- Frame for the whole interior of a wall-mounted distribution board; it is lifted in as one unit.
- Datum: centre of the front mounting plane, y up.
- Cabinet: four M8 studs on 356 x 800, with seats 106.5 behind the plane and 9 in front of the back wall.
- Breaker chassis: feet 304 wide and 560 long, centred at y = 140; M4 screws on 284, in three rows 250 apart. Air must reach its back.
- Main switch: M5 screws on 35 x 110, centred at y = -265.5.
- Switch covers: M4 at x = ±64, y = -162.75 and -383.5. Cable sill: M4 at x = ±17.5, y = -403.5.
- Two terminal bars, 730 long, one directly on this part (x = 210) and one on insulators 30 wide (x = -210): M6 at x = ±210, y = -292, -77, 138 and 353, at the depth of the stud seats.
- Load: about 20 kg, and 200 N upwards from supply cables at the lower end.
- It must bond to earth through its seats. Indoors.
- 3,000 a year.

The fixings lie on two levels, 106.5 apart, which suggests a top hat: a raised face for chassis and switch, and feet for studs and terminal bars. I laser-cut and fold it from 1.5 mm galvanised sheet and leave it bare, so that its seats conduct.

The face is 320 wide, for the chassis feet of 304. The feet are 68 wide and reach x = 228, just past the insulators at 225. The length is 860, so the stud holes lie 30 from the ends.

The lower edge would be a free sheet edge where the cables push. A 25 mm flange folded back stiffens it.

A window of 250 x 500 behind the chassis and three slots of 220 x 60 in each leg let air through. Small holes beside the slots take cable ties. Clinch nuts give the threads that 1.5 mm sheet cannot.

The part in CadQuery (millimetres):

```python
"""Pan."""

import cadquery as cq

D = 235
T, R = 1.5, 1.5  # sheet, inside bend radius
WALL = 2.5
STUD_FLANGE = 1
CLINCH_M4, CLINCH_M5, CLINCH_M6 = 5.4, 6.4, 8.75  # shanks and holes of the clinch nuts
PAN_W, PAN_L, PAN_FOOT, PAN_Y, PAN_Z, PAN_STUDS = 320, 860, 68, 118, 30, (356, 800)
PAN_FLANGE = 25
SPACER_H = 8
PAN_D = D - T - STUD_FLANGE - SPACER_H - PAN_Y
TRAY_W = 260
TRAY_L = 560
TRAY_SCREWS = (284, 250)
PITCH, MODULES, WAYS = 18, 5, 6  # pole pitch; modules, and branch bars in each
MODULE_L = WAYS * PITCH
BUS_L = MODULES * MODULE_L
BUS_Z = 160
TRAY_Z = BUS_Z + (TRAY_L - BUS_L) / 2
PHASE_PITCH = 35
SWITCH = (105, 161, 70)
SWITCH_SCREWS = (35, 110)
SHROUD_W = 114
SHROUD_L = 45
SHROUD_END = SHROUD_L - 0.5
EAR = 14
SUPPLY_END = 75
SILL_Y = SUPPLY_END - WALL - 1
SILL_HOLES = [(s * PHASE_PITCH / 2, 14) for s in (-1, 1)]
SWITCH_Z = BUS_Z - BUS_L / 2 - SHROUD_L - SWITCH[1] / 2
LINK_X = 210
LINK_FIXINGS = [-292 + 215 * k for k in range(4)]
SIDES = (-1, 1)


def grid(pitch, nx=2, ny=2, at=(0, 0)):
    return [(at[0] + (i - (nx - 1) / 2) * pitch[0], at[1] + (j - (ny - 1) / 2) * pitch[1]) for i in range(nx) for j in range(ny)]


def folded(plane, path, length, t=T, r=R):
    """A bent sheet, extruded by length each way: the path is one face, and the metal lies to its left."""
    plane = cq.Plane.named(plane)
    points = [cq.Vector(*p) for p in path]
    normals = [cq.Vector(0, 0, 1).cross(b - a).normalized() for a, b in zip(points, points[1:])]
    pairs = list(zip(normals[:1] + normals, normals + normals[-1:]))
    others = [p + (a + b) * (t / (1 + a.dot(b))) for p, (a, b) in zip(points, pairs)]
    sheet = cq.Workplane(plane).polyline(points + others[::-1]).close().extrude(length, both=True)
    for p, q, (a, b) in list(zip(points, others, pairs))[1:-1]:
        inner, outer = (q, p) if a.cross(b).z > 0 else (p, q)
        for corner, radius in ((inner, r), (outer, r + t)):
            place = plane.toWorldCoords(corner).toTuple()
            sheet = sheet.edges(cq.selectors.NearestToPointSelector(place)).fillet(radius)
    return sheet


def top_hat(width, height, foot, length):
    right = [(width / 2 + foot, T - height), (width / 2, T - height), (width / 2, 0)]
    return folded("XZ", right + [(-x, z) for x, z in right[::-1]], length)


TRAY_FIXINGS = grid(TRAY_SCREWS, 2, 3, at=(0, TRAY_Z - PAN_Z))
SHROUD_FIXINGS = [(side * (SHROUD_W + EAR) / 2, SWITCH_Z - PAN_Z + s * (SWITCH[1] + end) / 2)
                  for s, end in ((1, SHROUD_END), (-1, SUPPLY_END)) for side in SIDES]
SILL_FIXINGS = [(x, y + SWITCH_Z - PAN_Z - SWITCH[1] / 2 - SILL_Y) for x, y in SILL_HOLES]

edge = -PAN_L / 2 - R - T
pan = top_hat(PAN_W, PAN_D, PAN_FOOT, PAN_L / 2)
# it takes the push of the incoming cables
flange = folded("YZ", [(edge + 10, 0), (edge, 0), (edge, -PAN_FLANGE)], PAN_W / 2 - 5)
pan = pan.union(flange)

# each pattern is a diameter and its places
for d, places in ((10.5, grid(PAN_STUDS)),
                  (CLINCH_M4, TRAY_FIXINGS + SHROUD_FIXINGS + SILL_FIXINGS),
                  (CLINCH_M5, grid(SWITCH_SCREWS, at=(0, SWITCH_Z - PAN_Z))),
                  (7, [(-LINK_X, y) for y in LINK_FIXINGS]),
                  (CLINCH_M6, [(LINK_X, y) for y in LINK_FIXINGS])):
    pan = pan.cut(cq.Workplane("XY").pushPoints(places).circle(d / 2).extrude(-PAN_D))

# air reaches the back of the tray
window = (
    cq.Workplane("XY", origin=(0, TRAY_Z - PAN_Z, 0))
    .rect(TRAY_W - 10, TRAY_L - 60)
    .extrude(-T)
    .edges("|Z")
    .fillet(10)
)
pan = pan.cut(window)

# and passes through the legs; the small holes take ties for the outgoing wires
slots = (
    cq.Workplane("YZ")
    .pushPoints(grid((260, 0), 3, 1, at=(0, -PAN_D / 2)))
    .slot2D(220, 60)
    .extrude(PAN_W, both=True)
)
ties = (
    cq.Workplane("YZ")
    .pushPoints(grid((130, 0), 6, 1, at=(0, 39 - PAN_D / 2)))
    .circle(6 / 2)
    .extrude(PAN_W, both=True)
)
pan = pan.cut(slots).cut(ties)

result = pan
```
